A flat arm, 4.8 mm thick, carries a paint-masking disc 151 mm from its pivot. Your part lets the arm swing and slide on a 22.1 mm tube. Datum: the arm's inner face, z = 0, with the arm on the plus side. The bearings are two dry plastic bushes, 22.3 x 25.4 x 12.7 mm. At z = −12 an M5 x 10 screw must reach inward through a slot in the tube. Its tip enters a 5.1 mm hole in a nut of 18.6 mm diameter, which shifts the arm. At the ends of travel, other parts come as near as z = −43 and z = +12. The disc may be pushed sideways at its centre with 100 N. Paint spray and rinsing are daily. Two per machine, 600 a year.

Sideways push is the hard case: 100 N at 151 mm tries to tip the arm and jam it on the tube. Bush spacing resists that, so the hub uses most of the room, from z = −38 to +10. With a bush in each end their centres are 35.3 mm apart, and each carries 15.1 / 0.0353 = 430 N, or 1.5 MPa on its bore.

It is turned from thick-walled 304 tube, which stands up to paint and water and welds to the arm. The outside is 34 mm, leaving 4.3 mm of wall for the M5 thread. From there a 10 mm screw ends 7 mm from the axis, 2.3 mm inside the nut. The thread at z = −12 falls between the bushes. The arm's weld lies over one bush, so the 25.4 mm seat is bored to size after welding.

The part in build123d (millimetres):

```python
"""Arm hub. Welded into its arm, whose inner face is at z = 0; a bush is pressed into each end."""

from build123d import *

UP = (Align.CENTER, Align.CENTER, Align.MIN)
X, Y, Z = Vector(1, 0, 0), Vector(0, 1, 0), Vector(0, 0, 1)
ARM_HUB_D, ARM_HUB_X, ARM_SCREW_X = 34, (-38, 10), -12  # from that face
ARM_BUSH = (22.3, 25.4, 12.7)


def at(origin, z_dir=Z, x_dir=None):
    """The place whose z axis points along z_dir."""
    if x_dir is None:
        x_dir = X if abs(Vector(z_dir).normalized().X) < 0.5 else Y
    z_dir = Vector(z_dir).normalized()
    return Plane(origin=origin, x_dir=Vector(x_dir) - z_dir * z_dir.dot(Vector(x_dir)), z_dir=z_dir).location


def span(ends):
    return ends[1] - ends[0]


def ring(bore, outside, length, z=0):
    with BuildPart() as part:
        with BuildSketch(Plane.XY.offset(z)):
            Circle(outside / 2)
            Circle(bore / 2, mode=Mode.SUBTRACT)
        extrude(amount=length)
    return part.part


with BuildPart() as hub:
    add(ring(ARM_BUSH[1], ARM_HUB_D, span(ARM_HUB_X), ARM_HUB_X[0]))
    with Locations(at((0, 0, ARM_SCREW_X), X)):
        Cylinder(2.5, ARM_HUB_D, align=UP, mode=Mode.SUBTRACT)

result = hub.part
```
